Two boards, one at the front and one at the rear, hold up the bottom of a wardrobe between its sides. The sides are 1,320 mm apart and the underside of the bottom is 70 mm above the floor. Measured from the floor and the middle of the length, each side has 8 mm dowels at heights of 19 and 51 mm, and the bottom has two more, 320 mm either side of the middle. All of them stand out 19 mm. Two partitions press down through the bottom, 222.5 mm either side of the middle, with up to 500 N each on one board. The floor is mopped, and the front board is on show. At two to a wardrobe, 20,000 are needed a year.

The board stands on the floor along its whole length, so the partitions only squeeze it and 15 mm of foil-faced MDF is ample.

Dowels alone hold it. The sides trap it lengthways and the bottom sits on it, so there is nothing for a cam to pull. The dowel bores are 8 mm across and 20 mm deep, in the middle of the thickness. That makes the board the same from either face, and one pattern serves front and rear.

It is sawn 69 mm high, and 1 mm of edge band along the foot keeps mop water from the core.

CAD program (CadQuery, mm):

```python
"""Plinth. The same board stands at the front and at the rear."""

import cadquery as cq

WIDTH = 1350
BOARD = 15
BAND = 1
INNER = WIDTH - 2 * BOARD
PLINTH_H = 70
GRID = 32
DOWEL_D = 8
EDGE_BORE_L = 20
PLINTH_END_Z = (PLINTH_H / 2 - GRID / 2, PLINTH_H / 2 + GRID / 2)
PLINTH_TOP_X = (-10 * GRID, 10 * GRID)


plinth = (
    cq.Workplane("XY", origin=(0, 0, BAND))
    .box(INNER, BOARD, PLINTH_H - BAND, centered=(True, True, False))
)

for end in ("<X", ">X"):
    plinth = (
        plinth.faces(end)
        .workplane(origin=(0, 0, 0))
        .pushPoints([(0, z) for z in PLINTH_END_Z])
        .hole(DOWEL_D, EDGE_BORE_L)
    )

plinth = (
    plinth.faces(">Z")
    .workplane(origin=(0, 0, 0))
    .pushPoints([(x, 0) for x in PLINTH_TOP_X])
    .hole(DOWEL_D, EDGE_BORE_L)
)

result = plinth
```
